- Right front member of a depth-adjustable support in a 19-inch rack. It carries one side of a 3U box and bolts to the front post.
- Datum: x from the rack's centre, y back from the front bolting ear's face, z from 8.1 below the lower unit boundary.
- Post: opening edge x 225; M5 holes x 232.55, z 30.3, 74.8, 119.2.
- Box: 444.5 wide, 132.55 high, underside z 8.5; slides along y.
- Outside: a slotted strip, inner face x 224.2, lip top z 93. M5 screws with 9 mm 90° heads clamp it from inside, in rows z 21, 41, 61, 81. It starts at y 326.5 at the longest setting.
- Below: a sliding ledge, top z 6.5; cross braces take M4 countersunk screws at x 189.
- Room behind: to y 420.
- Load: 476 N; up to 119 N·m at the clamped joint.
- Dry room, black; 3,000 a year.

The box and the post leave 2.75 mm, so the web is one 1.5 mm sheet of DC01 with its inner face at x 222.5. At 400 mm long it overlaps the strip by 73.5 mm at the longest setting.

The ledge turns in at the bottom with its top at z 8.5, level with the foot of the 132.55 mm ear. The lip turns out over the strip's lip with 0.5 mm to spare. A gusset runs level from the ear, then slopes at 38° to the lip.

Screw holes are 7 mm, countersunk to 9.2, so the heads sink below the face. Their columns are alternately 24 and 36 mm apart, and two fit in the shortest overlap. Nine countersunk ledge holes give the braces a choice of places.

With 57 countersinks, the turret punch suits it: it coins them while punching. Slits free the bends where ledge and lip end. Then come the brake and black powder.

The model, in FreeCAD:

```python
"""Front rail right; x = 0 is the web's inner face, 222.5 from the rack's centre."""

from math import radians, sqrt, tan

import FreeCAD as App
import Part
from FreeCAD import Vector

T = 1.5
R = T  # inside bend radius
BEND = R + T
RELIEF = 2  # slit at the end of a bend
CORNER = 3
PLAY = 0.5  # between nested lips and ledges, for two bends' tolerance and two coats of powder
BRACE_HEIGHT = 5
FRONT_X = 445 / 2  # inner faces; a 17.5 inch chassis goes in, and the webs pass between posts 450 apart
RAIL_LENGTH = 400
RAIL_HEIGHT = 88
REAR_FOOT = BRACE_HEIGHT  # underside of the ledge
FRONT_FOOT = REAR_FOOT + T + PLAY
FRONT_TOP = FRONT_FOOT + RAIL_HEIGHT
LIP = 8
LEDGE_X = 180  # free edge of the ledges
U = 44.45
PANEL_WIDTH = 482.6
PANEL_GAP = 0.4  # from a panel's edge to the boundary of its units
RACK_HOLE_X = 465.1 / 2
EAR_BOTTOM = FRONT_FOOT + T  # level with the top of the front ledges, so that the equipment stands on the rack's grid
BOUNDARY = EAR_BOTTOM - PANEL_GAP  # lower boundary of the three units
EAR_TOP = BOUNDARY + 3 * U - PANEL_GAP
EAR_SLOT = (8, 6.5)  # two thicknesses clear of the bend
FRONT_SLOT_Z = [BOUNDARY + U / 2 + U * i for i in range(3)]
CLUSTERS = 6
CLUSTER_PITCH = 60
CLUSTER_WIDTH = 24
ROW_PITCH = 20
ROW_Z = [FRONT_FOOT + 14 + ROW_PITCH * i for i in range(4)]
CLUSTER_Z = [z + ROW_PITCH / 2 for z in ROW_Z[::2]]
FRONT_CLUSTER_Y = [57 + CLUSTER_PITCH * i for i in range(CLUSTERS)]
LARGE_HOLE = 17
WEB_HOLE = 7
WEB_SINK = 9.2
LEDGE_HOLE_X = 189
LEDGE_HOLE_Y = [30 + 45 * i for i in range(9)]
LEDGE_HOLE = 5.3
LEDGE_SINK = 7.5
GUSSET_LEVEL = 50
GUSSET_ANGLE = 38
FRONT_LIP_START = 115
GUSSET_FOOT = EAR_TOP - (FRONT_LIP_START - GUSSET_LEVEL) * tan(radians(GUSSET_ANGLE))
FRONT_LEDGE_START = BEND + RELIEF  # behind the ear's bend
FRONT_RELIEFS = [(FRONT_LEDGE_START - RELIEF / 2, FRONT_FOOT + BEND), (FRONT_LIP_START - RELIEF / 2, FRONT_TOP - BEND)]
SIDES = (-1, 1)
X = Vector(1, 0, 0)
Y = Vector(0, 1, 0)
Z = Vector(0, 0, 1)


def bent_sheet(origin, along_flange, along_web, width, length):
    """Bend and flange of a web; the flange's two free corners are rounded."""
    outer = BEND - BEND * sqrt(0.5)
    inner = BEND - R * sqrt(0.5)

    def point(x, y):
        return origin + along_flange * x + along_web * y

    profile = Part.Wire([
        Part.LineSegment(point(BEND, 0), point(width, 0)).toShape(),
        Part.LineSegment(point(width, 0), point(width, T)).toShape(),
        Part.LineSegment(point(width, T), point(BEND, T)).toShape(),
        Part.Arc(point(BEND, T), point(inner, inner), point(T, BEND)).toShape(),
        Part.LineSegment(point(T, BEND), point(0, BEND)).toShape(),
        Part.Arc(point(0, BEND), point(outer, outer), point(BEND, 0)).toShape(),
    ])
    sheet = Part.Face(profile).extrude(along_flange.cross(along_web) * length)
    corners = [
        edge
        for edge in sheet.Edges
        if edge.Length < 2 * T and (edge.CenterOfMass - origin).dot(along_flange) > width - T
    ]
    return sheet.makeFillet(CORNER, corners)


def lip(top, start, end):
    """The outward lip of a web whose inner face is x = 0; the corners that a hand can meet are rounded."""
    return bent_sheet(Vector(0, start, top), X, -Z, LIP, end - start)


def ledge(web_x, foot, start, end):
    """The inward ledge of a web whose inner face is x = 0."""
    return bent_sheet(Vector(T, start, foot), -X, Z, web_x + T - LEDGE_X, end - start)


def slot(centre, along, through, length, width):
    """Cutter for a slot through one thickness; length is over the round ends."""
    half = along * ((length - width) / 2)
    side = along.cross(through) * (width / 2)
    tip = along * (length / 2)
    outline = Part.Wire([
        Part.Arc(centre + half - side, centre + tip, centre + half + side).toShape(),
        Part.LineSegment(centre + half + side, centre - half + side).toShape(),
        Part.Arc(centre - half + side, centre - tip, centre - half - side).toShape(),
        Part.LineSegment(centre - half - side, centre + half - side).toShape(),
    ])
    return Part.Face(outline).extrude(through * T)


def countersunk_hole(centre, through, hole, sink):
    """Cutter for a hole with a 90 degree countersink through one thickness."""
    depth = (sink - hole) / 2
    cone = Part.makeCone(sink / 2, hole / 2, depth, centre, through)
    return cone.fuse(Part.makeCylinder(hole / 2, T - depth, centre + through * depth, through))


def small_holes(cluster_y):
    return [(y + side * CLUSTER_WIDTH / 2, z) for y in cluster_y for side in SIDES for z in ROW_Z]


def pierce_rail(rail, web_x, foot, cluster_y, reliefs):
    """Clusters, ledge holes and bend reliefs (y, z of the bend's start) of an end rail."""
    cutters = [Part.makeCylinder(LARGE_HOLE / 2, T, Vector(0, y, z), X) for y in cluster_y for z in CLUSTER_Z]
    cutters += [slot(Vector(0, y, z), Z, X, 2 * T, RELIEF) for y, z in reliefs]
    cutters += [countersunk_hole(Vector(0, y, z), X, WEB_HOLE, WEB_SINK) for y, z in small_holes(cluster_y)]
    cutters += [
        countersunk_hole(Vector(LEDGE_HOLE_X - web_x, y, foot + T), -Z, LEDGE_HOLE, LEDGE_SINK)
        for y in LEDGE_HOLE_Y
    ]
    return rail.cut(cutters).removeSplitter()


# web and gusset
web = Part.Face(
    Part.makePolygon([
        Vector(0, BEND, FRONT_FOOT + BEND),
        Vector(0, RAIL_LENGTH, FRONT_FOOT + BEND),
        Vector(0, RAIL_LENGTH, FRONT_TOP - BEND),
        Vector(0, FRONT_LIP_START, FRONT_TOP - BEND),
        Vector(0, FRONT_LIP_START, GUSSET_FOOT),
        Vector(0, GUSSET_LEVEL, EAR_TOP),
        Vector(0, BEND, EAR_TOP),
        Vector(0, BEND, FRONT_FOOT + BEND),
    ])
).extrude(X * T)

ear = bent_sheet(Vector(0, 0, EAR_BOTTOM), X, Y, PANEL_WIDTH / 2 - FRONT_X, EAR_TOP - EAR_BOTTOM)

rail = web.fuse([
    lip(FRONT_TOP, FRONT_LIP_START, RAIL_LENGTH),
    ledge(FRONT_X, FRONT_FOOT, FRONT_LEDGE_START, RAIL_LENGTH),
    ear,
]).removeSplitter()
rail = rail.cut([slot(Vector(RACK_HOLE_X - FRONT_X, 0, z), X, Y, *EAR_SLOT) for z in FRONT_SLOT_Z])

result = pierce_rail(rail, FRONT_X, FRONT_FOOT, FRONT_CLUSTER_Y, FRONT_RELIEFS)
Part.show(result)
```
